The crank shaft takes the angler's winding torque from the arm to the main gear of a reel. Measure outward from the inner face of the gear bearing:

- main gear: web from −3.7 to −1.5, hexagonal hole 13 mm across flats, held by an M5 × 8 screw and a 15 mm washer from the inner end;
- gear bearing: 10 mm bore, 0 to 6, inner ring 13.8 mm outside;
- clutch sleeve: 6 to 27.5, bore 10.09 mm with two flats 8.66 mm apart;
- outer bearing: 10 mm bore, 27.5 to 32.5;
- collar: 10.05 mm bore, 32.5 to 37;
- arm: 7 mm square hole, 37 to 42, under an M6 × 0.75 cap nut threaded 8.2 mm deep.

The nut clamps everything from the gear bearing outward. The hand gives up to 120 N at 103 mm radius and height 88.5, so 12.4 Nm; line pull can put 17.3 Nm between gear and sleeve. Salt spray outside. Mass counts.

Torque enters by a square and leaves by a hexagon, with flats for the sleeve between them. The square, 6.95 mm, is the tightest place in torsion: 12.4 Nm gives 12,400 / (0.208 × 6.95³) = 178 MPa in shear. At the outer bearing the side push bends it to about 80 MPa. Hardened 420 stainless carries that and resists spray. I turn the shaft, mill the flats, thread, harden, grind the journal and passivate.

A 17 mm flange seats the gear, and a 12.5 mm shoulder beyond it touches only the bearing's inner ring. The hexagon is 2.0 mm long in a 2.2 mm web, so the screw's washer clamps the gear and not the shaft's end.

The 9.99 mm journal has flats 8.5 mm apart, which run on to the square so that the sleeve slides over from outside. A relief separates the square from the M6 stud.

A 4.2 mm bore lightens the shaft and stops 2.2 mm short of the square.

The model, in CadQuery:

```python
"""Crank shaft. z runs outward from its inner end; the gear bearing's inner face lies at z = 3.5.

INNER_BEARING_Z, GEAR_Z, ARM_Z and CRANK_Z are heights in the reel, where that face lies at 31.
"""

import cadquery as cq

INNER_BEARING_Z = 31
INNER_BEARING = (10, 22, 6)
GEAR_Z = 23
GEAR_W = 6.5
HEX_AF = 13
HEX_PLAY = 0.08
HEX_L = 2
ARM_Z = 68
ARM_T = 5
SQUARE = 7
CRANK_Z = GEAR_Z + GEAR_W - HEX_L
JOURNAL_FROM, SQUARE_FROM, SQUARE_TO = INNER_BEARING_Z - CRANK_Z, ARM_Z - 0.3 - CRANK_Z, ARM_Z + ARM_T - 0.2 - CRANK_Z
FLATS = 8.5
FLATS_FROM = JOURNAL_FROM + INNER_BEARING[2] - 0.4
STUD_FROM = SQUARE_TO + 1.2
CRANK_L = SQUARE_TO + 7.2
CRANK_JOURNAL = 9.99
CRANK_HOLLOW = 38
GEAR_THREAD = 8.2
PLAY = 0.05
CRANK_SHAFT = [(0, 0), (14, 0), (14.6, 0.3), (14.6, HEX_L), (17, HEX_L), (17, HEX_L + 1), (12.5, HEX_L + 1),
               (12.5, JOURNAL_FROM), (CRANK_JOURNAL, JOURNAL_FROM), (CRANK_JOURNAL, SQUARE_FROM), (9.6, SQUARE_FROM),
               (9.6, SQUARE_TO), (5, SQUARE_TO), (5, STUD_FROM), (6, STUD_FROM), (6, CRANK_L - 0.4), (5.2, CRANK_L),
               (0, CRANK_L)]

shaft = (
    cq.Workplane("XZ")
    .polyline([(d / 2, z) for d, z in CRANK_SHAFT])
    .close()
    .revolve(360, (0, 0, 0), (0, 1, 0))
)

hexagon = (
    cq.Workplane("XY")
    .circle(8)
    .polygon(6, 2 * (HEX_AF - HEX_PLAY) / 3**0.5)
    .extrude(HEX_L)
)
flats = (
    cq.Workplane("XY")
    .workplane(offset=FLATS_FROM)
    .rect(16, 16)
    .rect(15, FLATS)
    .extrude(SQUARE_FROM - FLATS_FROM)
)
square = (
    cq.Workplane("XY")
    .workplane(offset=SQUARE_FROM)
    .circle(8)
    .rect(SQUARE - PLAY, SQUARE - PLAY)
    .extrude(SQUARE_TO - SQUARE_FROM)
)

result = (
    shaft.cut(hexagon)
    .cut(flats)
    .cut(square)
    .cut(cq.Workplane("XY").circle(5 / 2).extrude(GEAR_THREAD))
    .cut(cq.Workplane("XY").circle(4.2 / 2).extrude(CRANK_HOLLOW))
)
```
